This is the middle of three thumb keys on a pipette's front; 20,000 a year. Heights count from the handle's lower face, depths forward from its seam, widths from its middle.

The opening's lower edge is at height 74.4. The borders with the side keys run from 4.0 off the middle there to 3.2 at height 85.2. The border with the key above is an arc, at 84.3 in the middle. The handle's front is at depth 18.5, the back of its wall at 15. A fixed bar crosses behind the opening at heights 85.4 to 88.2, depths 15 to 16, on feet 6.6 off the middle. The side keys' tabs stay at least 3.8 off the middle and reach up to 86.4. Below the opening, a screw post 3.8 across stands in the middle at height 72.2, from the wall back to depth 11.5.

The switch is at height 79, its plunger's end at depth 14, travel 0.25, 2.6 N. Foam strips at heights 75.6 and 82.6 reach depth 14.3 when free. It must not fall out, rattle or hold the switch down; the thumb must find it unseen.

The key has to float between foam and wall, so it is one rigid PC-ABS moulding with no spring arms. The cap is flush with the handle and stays 0.15 mm inside each border, which leaves 0.3 to the next key.

Behind it lies a 1 mm frame, between depths 14 and 15. Two feet reach 1.4 mm down behind the wall, one on each side of the screw post. A central rib passes behind the fixed bar and ends in a crosspiece 12 mm wide at heights 86.9 to 88, above the side keys' tabs. These hold the key in on both sides of the switch. The frame squeezes the foam by 0.3 mm, which keeps it from rattling.

Over the switch, the rib has a pocket 0.3 deep. That is free play, so the resting key cannot hold the plunger down; total travel is 0.55 mm. A pip of 2 x 1.3 mm, raised 0.45, tells the thumb where it is.

The model, in build123d:

```python
"""Middle key."""

import functools
import math
from build123d import *

CUT = Mode.SUBTRACT
TOP = 100
GAP = 0.15
ROWS = [  # level, half width, then depth and fullness in front of the seam and behind it
    (-1, 11.9, (14.5, 3), (17.6, 2.8)), (14, 12.2, (16, 3.4), (18.3, 2.8)), (29, 13, (17.3, 3.8), (19, 2.8)), (44, 14.1, (18.2, 4), (19.8, 2.8)),
    (58, 14.9, (18.6, 4), (20.4, 2.8)), (71, 14.8, (18.6, 4), (20.5, 2.8)), (81, 14.4, (18.4, 4), (20.4, 2.8)), (89, 14.1, (18.2, 3.8), (20.3, 2.8)),
    (94, 14.4, (18.4, 3.4), (20.5, 2.8)), (97.5, 15.4, (19.2, 3), (21.2, 2.7)), (101, 17.6, (20.8, 2.5), (22.8, 2.5))]
SHIELD = [(0, 16), (2.1, 16.8), (4.1, 19.3), (7.2, 26.8), (9.7, 38), (11.5, 50.5), (12, 61), (11.1, 74.3), (8.7, 85), (6.3, 90.4), (3.6, 94.2), (1.8, 95.6), (0, 96)]
KEYS_FROM, KEYS_TO, KEYS_SAG, KEY_SPLIT, KEY_PITCH = 74.4, 84.3, 0.9, (4, 3.2), 6.8
SOFT_Z = 79
EJECT_Z = 90
PIP_Z = 77.8
DECK_Y = -15
KEY_PLAY = 0.3
SWITCH_H = 2.5
KEY_BAR_Z = 86.8
BOARD_Y = -11.5
KEY_SWITCHES = [(-KEY_PITCH, SOFT_Z), (0, SOFT_Z), (KEY_PITCH, SOFT_Z), (0, EJECT_Z)]


def block(xs, ys, zs):
    (x0, x1), (y0, y1), (z0, z1) = sorted(xs), sorted(ys), sorted(zs)
    return Solid.make_box(x1 - x0, y1 - y0, z1 - z0, Plane((x0, y0, z0)))


def polar(r, degrees):
    return r * math.cos(math.radians(degrees)), r * math.sin(math.radians(degrees))


def both_sides(half):
    return [*half, *((-x, y) for x, y in reversed(half) if x)]


def across(y):
    """The upright plane at y; it faces the front."""
    return Plane.XZ.offset(-y)


def outline(z, half, deep, n, side, past=0):
    """Half of the handle's section; it leans in from the seam, for draft."""
    lean, points = math.tan(math.radians(1.5)), []
    for k in range(17):
        c, s = polar(1, 180 * k / 16)
        r = (abs(c) ** n + abs(s) ** n) ** (-1 / n)
        depth = (deep + past) * r * s
        points.append(Vector((half - lean * depth) * r * c, side * (depth - past), z))
    step = (points[1] - points[0]).length
    return Edge.make_spline(points, [Vector(-lean, way * side) * step for way in (1, -1)], parameters=list(range(17)), scale=False)


@functools.cache
def body(side, wall=0, past=0):
    """The front (-1) or rear (1) half of the handle, less a wall, reaching past the seam."""
    edges = [outline(z, half - wall, halves[side > 0][0] - wall, halves[side > 0][1], side, past) for z, half, *halves in ROWS]
    return Solid.make_loft([Wire([e, Edge.make_line(e @ 1, e @ 0)]) for e in edges])


@functools.cache
def panel(name, gap=0):
    """One field of the shield on the front, less a gap: "window", all "keys", or the "eject", "middle" or "right" key."""
    wide, middle, long = max(SHIELD)[0], (SHIELD[0][1] + SHIELD[-1][1]) / 2, (SHIELD[-1][1] - SHIELD[0][1]) / 2
    arch, aside = KEYS_TO + (gap if name == "eject" else -gap), gap if name == "right" else -gap
    with BuildSketch() as upper:
        with BuildLine():
            arc = ThreePointArc((-9, arch + KEYS_SAG), (0, arch), (9, arch + KEYS_SAG))
            Polyline(arc @ 1, (9, TOP), (-9, TOP), arc @ 0)
        make_face()
    with BuildSketch() as field:
        with BuildLine():
            Spline(*both_sides([(x - gap * x / wide, z - gap * (z - middle) / long) for x, z in SHIELD]), periodic=True)
        make_face()
        if name == "window":
            Rectangle(40, 2 * (KEYS_FROM - gap), mode=Mode.INTERSECT)
        else:
            Rectangle(40, 2 * (KEYS_FROM + gap), mode=CUT)
        if name in ("eject", "middle", "right"):
            add(upper.sketch, mode=Mode.INTERSECT if name == "eject" else CUT)
        if name in ("middle", "right"):
            Polygon(*both_sides([(KEY_SPLIT[0] + aside, KEYS_FROM), (KEY_SPLIT[1] + aside, KEYS_TO + KEYS_SAG)]), align=None, mode=Mode.INTERSECT if name == "middle" else CUT)
        if name == "right":
            split(bisect_by=Plane.YZ)
    return field.sketch


def key(name, switch, back, beams, marks, mark):
    """A cap flush with the shell; its beams end as tabs behind shell and key bar, all round the switch, which they press after some free play."""
    x, z = KEY_SWITCHES[switch]
    with BuildPart() as raised:
        with BuildSketch(across(back - 0.5)):
            with Locations(*marks):
                SlotOverall(*mark)
        extrude(amount=6)
        add(body(-1, -0.45), mode=Mode.INTERSECT)
    with BuildPart() as roots:
        add([block(xs, (back, DECK_Y), zs) for xs, zs in beams])
        extrude(across(DECK_Y) * panel(name, GAP), amount=3, dir=(0, -1, 0), mode=Mode.INTERSECT)
    with BuildPart() as part:
        extrude(across(back) * panel(name, GAP), amount=8, dir=(0, -1, 0))
        add(body(-1), mode=Mode.INTERSECT)
        add([raised.part, roots.part, *(block(xs, (DECK_Y, BOARD_Y - SWITCH_H), zs) for xs, zs in beams)])
        add(block((x - 2.6, x + 2.6), (BOARD_Y - SWITCH_H - KEY_PLAY, BOARD_Y), (z - 2.6, z + 2.6)), mode=CUT)
    return part.part


beams = [((-1, 1), (KEYS_FROM + 0.2, KEY_BAR_Z + 1.2)), ((-6, 6), (KEY_BAR_Z + 0.1, KEY_BAR_Z + 1.2)), ((-3.4, 3.4), (KEYS_FROM + 0.2, KEYS_FROM + 1.4)),
         *(((s * 2.3, s * 3.4), (KEYS_FROM - 1.4, KEYS_FROM + 1.4)) for s in (-1, 1))]

result = key("middle", 1, DECK_Y - 0.9, beams, [(0, PIP_Z)], (2, 1.3))
```
